This block carries the right end of an engraver's gantry along a 16 mm guide shaft. Datum: that shaft's axis and the block's front face. Two linear bushes, 24 x 30 mm, run on the shaft. A feed nut with an M16 x 1 nose, on an 11.1 mm screw 7.5 mm outboard and 39 mm up, pushes with up to 200 N. Two 16 mm cross shafts end here, 22 mm up, 11 and 125 mm back, entering from a plane 17 mm inboard. At 38 mm back on that level a cross screw needs two 16 mm flanged bearings 12 mm apart over the seats, with a 13 mm lock nut outside. A 1.5 mm pan hangs on M4 x 8 screws 9.5 mm down, 22 and 82 mm back. A fixed lip, 14 mm inboard, ends 43 mm up. Behind 99 mm, only space above 11 mm up and over 4 mm inboard is free. Fixed sheet lies 17 mm below the guide shaft and 55.5 mm above it. A carriage on the cross shafts stops on rubber bumpers, 2.5 mm from the block. Its screw heads, 7.6 mm wide and 2.2 mm high, sit 10 mm back and 40 mm up, and 111 mm back and 13 mm up; they need 1 mm of room in the block as the bumpers give. Yearly need: 300.

Everything here depends on the bores' positions to each other, so the block is one piece, milled from 6061 aluminium and anodised with the seats masked.

The nut pushes 39 mm above the guide shaft: 200 N x 39 mm = 7.8 N m. The bush bore is therefore 97 mm long. With a bush at each end, their middles are 67 mm apart and take 116 N each.

The body is 38 mm wide. Its inner 12 mm is cut down to 40.5 mm above the shaft, under the fixed lip. The same 12 mm runs on as a thin tail, 137 mm back, to hold the rear cross shaft in the narrow free space.

The cross shafts sit in H7 bores, blind at the front and right through the tail at the rear, with M5 set screws from above. The bearing seat goes through the 12 mm wall, and a 23 mm bore from outside gives the lock nut and its socket room. The pan's holes open into the bush bore 7.6 mm in: the M4 x 8 screws reach in 6.5 mm, and longer ones would press on the bushes.

The model, in build123d:

```python
"""Right block, drawn in its place in the machine: the guide shaft's axis is at x = 208, z = 193, the front face at y = 344.
x runs outboard, y back and z up. With side = -1 the program draws the left block, which carries a motor."""

from build123d import *

SHAFT_D = 16  # hardened shafting, h6
BUSH_D = 24
SCREW_BORE = 13
NUT_THREAD = 16
NUT_PITCH = 1
NUT_THREAD_L = 10
RACE_D = 16
RACE_SEAT = RACE_D - 0.01  # M7
Y_SHAFT, Y_SCREW = (208, 193), (215.5, 232)  # x, z
MOTOR_PITCH = 47.14
MOTOR_PILOT = 38.1
Y_HOME = (224, 183)
X_Z, X_SHAFT_YS, X_SCREW_Y = 215, (355, 469), 382
BLOCK_IN, BLOCK_OUT, TAIL_OUT = 191, 229, 203
BLOCK_YS = (344, 425, 441, 481)  # front, rear of the nut's boss, rear of the bushes' boss, tail
BLOCK_LOW, BUSH_BOSS_TOP, BLOCK_TOP = 177.5, 208.5, 245
TAIL_LOW, TAIL_TOP, X_SHAFT_SEAT = 205, 233.5, 12
X_HOME, GANTRY_CLIP = (432, 215), (417, 193)  # y, z
COUPLING_D = 16
COUPLING_X = 196.5
PILOT_DEPTH, LOCK_NUT_ROOM = 2, 23
HEAD_ROOM_D, HEAD_ROOM_DEPTH = 9, 1  # the carriage's screw heads enter the blocks as the bumpers give
PAN_SCREW_YS = (366, 426)
PAN_SCREW_Z = 183.5
MOTOR_PLATE_Z = 274
MOTOR_PLATE_T = 8
CAR_SCREWS = [(354, 233), (455, 206), (404, MOTOR_PLATE_Z + MOTOR_PLATE_T / 2), (460, MOTOR_PLATE_Z + MOTOR_PLATE_T / 2)]
PITCH = {2: 0.4, 2.5: 0.45, 3: 0.5, 4: 0.7, 5: 0.8, 6: 1, 8: 1.25}
LEAD_IN = 0.5
X, Y, Z = Vector(1, 0, 0), Vector(0, 1, 0), Vector(0, 0, 1)
CUT = Mode.SUBTRACT
SIDES = (1, -1)


def at(x, y, z, way=Z, along=None):
    """A place whose z axis points along way."""
    return Plane((x, y, z), x_dir=along, z_dir=way).location


def block(x0, x1, y0, y1, z0, z1, mode=Mode.ADD):
    with Locations(((x0 + x1) / 2, (y0 + y1) / 2, (z0 + z1) / 2)):
        Box(abs(x1 - x0), abs(y1 - y0), abs(z1 - z0), mode=mode)


def outline(points):
    """A sketch through corners (u, v), or (u, v, radius) where one is rounded."""
    with BuildSketch(mode=Mode.PRIVATE) as sketch:
        with BuildLine():
            Polyline(*[p[:2] for p in points], close=True)
        make_face()
        for u, v, radius in (p for p in points if len(p) == 3):
            fillet(sketch.vertices().sort_by_distance((u, v, 0))[0], radius)
    return sketch.sketch


def prism(way, sketch, start, end, mode=Mode.ADD):
    """Extrudes a sketch in (y, z), (x, z) or (x, y) along X, Y or Z."""
    plane = Plane.YZ if way == X else Plane.XZ if way == Y else Plane.XY
    extrude(Pos(way * start) * plane.location * sketch, amount=end - start, dir=way, mode=mode)


def drill(places, d, depth, sink=0):
    """Holes from each place into the work; sink: the diameter of a 90 degree countersink or lead-in."""
    with Locations(*places):
        Cylinder(d / 2, depth, align=(Align.CENTER, Align.CENTER, Align.MAX), mode=CUT)
        if sink:
            Cone(d / 2, sink / 2, (sink - d) / 2, align=(Align.CENTER, Align.CENTER, Align.MAX), mode=CUT)


def seat(places, d, depth):
    """Reamed or bored holes with a lead-in: H7, but M7 for the bearings."""
    drill(places, d, depth, d + 2 * LEAD_IN)


def tap(places, d, depth, pitch=None, run_out=3):
    """Blind tapped holes, drilled some pitches deeper than the thread."""
    pitch = pitch or PITCH[d]
    drill(places, d, depth)
    drill(places, round((d - pitch) * 20) / 20, depth + run_out * pitch)


def handed(part, side):
    with BuildPart() as piece:
        add(part if side > 0 else part.mirror(Plane.YZ))
    return piece.part


def motor_holes(u, v):
    return [(u + a * MOTOR_PITCH / 2, v + b * MOTOR_PITCH / 2) for a in SIDES for b in SIDES]


SHAFT_SCREW_X = BLOCK_IN + X_SHAFT_SEAT / 2
side = 1

front, boss, back, tail = BLOCK_YS
with BuildPart() as end:
    prism(X, outline([(front, BLOCK_LOW), (back, BLOCK_LOW), (back, BUSH_BOSS_TOP), (boss, BUSH_BOSS_TOP, 6.5), (boss, BLOCK_TOP), (front, BLOCK_TOP)]), BLOCK_IN, BLOCK_OUT)
    block(BLOCK_IN, TAIL_OUT, front, tail, TAIL_LOW, TAIL_TOP)
    block(BLOCK_IN, TAIL_OUT, front, tail, TAIL_TOP, BLOCK_TOP, CUT)  # passes under the cover's lip
    seat([at(Y_SHAFT[0], front, Y_SHAFT[1], -Y)], BUSH_D, back - front)
    drill([at(Y_SCREW[0], front, Y_SCREW[1], -Y)], SCREW_BORE, boss - front)
    tap([at(Y_SCREW[0], boss, Y_SCREW[1], Y)], NUT_THREAD, NUT_THREAD_L + 1.5, pitch=NUT_PITCH, run_out=2)
    seat([at(BLOCK_IN, y, X_Z, -X) for y in X_SHAFT_YS], SHAFT_D, X_SHAFT_SEAT + 1)
    drill([at(SHAFT_SCREW_X, y, TAIL_TOP) for y in X_SHAFT_YS], 5, TAIL_TOP - X_Z)
    seat([at(BLOCK_IN, X_SCREW_Y, X_Z, -X)], RACE_SEAT, TAIL_OUT - BLOCK_IN)
    drill([at(BLOCK_IN, y, PAN_SCREW_Z, -X) for y in PAN_SCREW_YS], 4, Y_SHAFT[0] - BLOCK_IN - 2)
    drill([at(BLOCK_IN, y, z, -X) for y, z in CAR_SCREWS[:2]], HEAD_ROOM_D, HEAD_ROOM_DEPTH)
    outside = at(BLOCK_OUT, X_SCREW_Y, X_Z, X)
    if side > 0:  # room for the screw's lock nut
        drill([outside], LOCK_NUT_ROOM, BLOCK_OUT - TAIL_OUT)
    else:  # NEMA 23 face, coupling, home switch and cable clip
        drill([outside], MOTOR_PILOT + 0.1, PILOT_DEPTH)
        drill([outside], COUPLING_D + 2, BLOCK_OUT - COUPLING_X + 0.5)
        drill([at(COUPLING_X + 3, X_SCREW_Y, TAIL_TOP)], 4.5, TAIL_TOP - X_Z)  # key to the coupling's screw
        for y, z in motor_holes(X_SCREW_Y, X_Z):
            if z < X_Z:
                drill([at(BLOCK_OUT, y, z, X)], 4, BLOCK_OUT - Y_SHAFT[0])
            else:
                tap([at(BLOCK_OUT, y, z, X)], 4, 7.6, run_out=2)
        drill([at(BLOCK_OUT, *GANTRY_CLIP, X)], 4, BLOCK_OUT - Y_SHAFT[0])
        drill([at(TAIL_OUT, *X_HOME, X)], 5, TAIL_OUT - BLOCK_IN)
        target = [at(Y_HOME[0], back, Y_HOME[1], Y)]  # a steel screw head for the Y home switch to see
        tap(target, 3, 7)
        drill(target, 3, 7, sink=2.24 * 3)

result = handed(end.part, side)
```
